Two equal covers, 2,000 a year, close the neck of a robot whose head tilts about a level axis; they meet on the neck's middle plane. Take that plane and the axis as datum. On each side a fixed support has its outer face 25 mm out, with an M3 thread 24 mm below the axis. Its leg below is 22 wide, and its upper part reaches 32 mm from the axis. The head's arm turns 34 mm out. Along the axis a rotating ring, 24 across, must go in after the cover is on. A 5 mm pin passes through at 23.5 mm radius and swings 25 degrees each way from straight up. On one side a 2 mm key must reach a set screw 28 mm out, radially, from the rear and 69 degrees above level. On the other a sensor board stands on the support, and reaches 29.6 mm out and 29 mm from the axis. The foot stands on the body 77.5 mm below the axis, over a 57 mm hole. Fingers and cloths touch it, and no hair or finger should get in.

Both halves can be one part turned round, so a single ABS mould serves both sides. The wall is 2.5 mm.

The shape joins two round bodies. An upright neck of 30.5 mm radius leaves 0.7 mm round the support's leg, and its foot flares to 37.5 mm to cover the hole. Round the axis lies a drum of 36 mm radius, so its outline stays the same as the head turns and no gap opens. The drum ends 33 mm out, 1 mm short of the arm, and its end wall clears the sensor board by 0.9 mm.

A 26 mm hole passes the ring. The pin runs in an arc slot 7 mm wide, with 1 mm on each side. One M3 screw in a sunk well holds each half to its support. A 7 mm notch in the drum's edge admits the key; its sides lean 3 degrees so that the mould can shut there. The second half carries the same notch unused, which costs less than a second mould.

Below the drum the side of each half is left whole. Nothing needs to pass there, and even a slit 2 mm wide would let hair in.

The part in FreeCAD (millimetres):

```python
"""Neck shroud."""

import math
import FreeCAD as App
import Part
from FreeCAD import Vector

X, Y, Z = Vector(1, 0, 0), Vector(0, 1, 0), Vector(0, 0, 1)


def polar(r, angle):
    return r * math.cos(math.radians(angle)), r * math.sin(math.radians(angle))


CLEAR = {2: 2.4, 3: 3.4, 4: 4.5, 5: 5.5, 6: 6.6}  # ISO 273, medium
THIN = 2.5
DRAFT = 1
ROOT_R = 0.8
SHUT_OFF = 3
TILT_Z = 887
TILT_POSE = -9
NECK_R = 30.5
NECK_Z = 809.5
NECK_FLARE = 7
DRUM_R, DRUM_HALF, DRUM_HOLE, NECK_SCREW_Z = 36, 33, 26, -24
SUPPORT_Y = 17
SUPPORT_T = 8
TILT_PIN_R = 23.5
TILT_PIN_D = 5
TILT_SLOT_HALF = 24
SET_SCREW_Y = 28
SET_SCREW_ANGLE = 60
KEY_WAY_D = 7


def peg(at, way, d, length, draft=DRAFT):
    """A round boss or core pin, d across where it starts, that widens by the draft."""
    end = d / 2 + length * math.tan(math.radians(draft))
    return Part.makeCone(d / 2, end, length, at, way) if draft else Part.makeCylinder(d / 2, length, at, way)


def well_bore(at, way, m, length):
    """The counterbore and clearance hole of a screw well whose floor bears at 'at'."""
    return peg(at + way * THIN, way, 2 * m + 1, length).fuse(peg(at - way, way, CLEAR[m], THIN + 2, 0))


def well(at, way, m, length, inset=0):
    return peg(at + way * inset, way, 2 * m + 5 - 2 * inset, length)


def neck_body(inset=0):
    """The +y half of the neck with its flared foot, and of the drum round the tilt axis."""
    foot, r = NECK_Z - TILT_Z, NECK_R - inset
    low = foot - int(bool(inset))
    toe, knee = (r + NECK_FLARE - inset, foot + 1), (r, foot + 14)

    # the flare leaves the neck tangentially at the knee
    out, down = toe[0] - knee[0], knee[1] - toe[1]
    flare_r = (out**2 + down**2) / (2 * out)
    half_sweep = math.atan2(out, down)
    middle = (r + flare_r * (1 - math.cos(half_sweep)), knee[1] - flare_r * math.sin(half_sweep))

    outline = [Vector(0, -x, z) for x, z in (knee, (r, -5), (0, -5), (0, low), (toe[0], low), toe)]
    flare = Part.Arc(outline[-1], Vector(0, -middle[0], middle[1]), outline[0]).toShape()
    profile = Part.Face(Part.Wire(Part.makePolygon(outline).Edges + [flare]))
    neck = profile.revolve(Vector(0, 0, 0), Z, 360)

    drum_r, top = DRUM_R - inset, DRUM_HALF - inset
    drum = Part.makeCone(drum_r, drum_r - 0.7, top + 5, Vector(0, -5, 0), Y)
    rim = [e for e in drum.Edges if e.CenterOfMass.y > top - 0.01]
    drum = drum.makeFillet(THIN / 2 if inset else 1.5, rim)

    body = neck.fuse(drum).removeSplitter()
    body = body.common(Part.makeBox(200, 100, 200, Vector(-100, -int(bool(inset)), -100)))
    if not inset:
        curves = [e for e in body.Edges if isinstance(e.Curve, Part.BSplineCurve)]
        root = max(curves, key=lambda e: e.Length)
        body = body.makeFillet(ROOT_R, [root])  # where the neck runs into the drum
    return body


def tilt_slot(width):
    """The arc over the tilt axis in which a stop pin runs."""

    def point(r, angle):
        x, z = polar(r, angle)
        return Vector(x, 0, z)

    a, b = 90 - TILT_SLOT_HALF, 90 + TILT_SLOT_HALF
    inner, outer = TILT_PIN_R - width / 2, TILT_PIN_R + width / 2
    arcs = [
        Part.Arc(point(outer, a), point(outer, 90), point(outer, b)),
        Part.Arc(point(outer, b), point(TILT_PIN_R, b) + point(width / 2, b + 90), point(inner, b)),
        Part.Arc(point(inner, b), point(inner, 90), point(inner, a)),
        Part.Arc(point(inner, a), point(TILT_PIN_R, a) + point(width / 2, a - 90), point(outer, a)),
    ]
    return Part.Face(Part.Wire([arc.toShape() for arc in arcs]))


NECK_SEAT = Vector(0, SUPPORT_Y + SUPPORT_T, NECK_SCREW_Z)


def key_way(more=0):
    """The notch in the drum's edge through which a key reaches the coupling's set screw"""
    x, z = polar(DRUM_R - THIN / 2, SET_SCREW_ANGLE - TILT_POSE)
    return peg(Vector(x, SET_SCREW_Y - KEY_WAY_D / 2 - more, z), Y, KEY_WAY_D + 2 * more, 12, SHUT_OFF)


p = neck_body()
p = p.cut(neck_body(THIN).cut(well(NECK_SEAT, Y, 3, 10)))
for tool in (well_bore(NECK_SEAT, Y, 3, 10), peg(Vector(0, 0, 0), Y, DRUM_HOLE, 50, 0), key_way()):
    p = p.cut(tool)
p = p.cut(tilt_slot(TILT_PIN_D + 2).extrude(Y * 50))

above = Part.makeBox(200, 200, 200, Vector(-100, -100, 0))
above.Placement = App.Placement(Vector(0, 0, NECK_Z - TILT_Z + 0.05), App.Rotation(X, 0.7))
p = p.common(above)

result = p.removeSplitter()
Part.show(result)
```
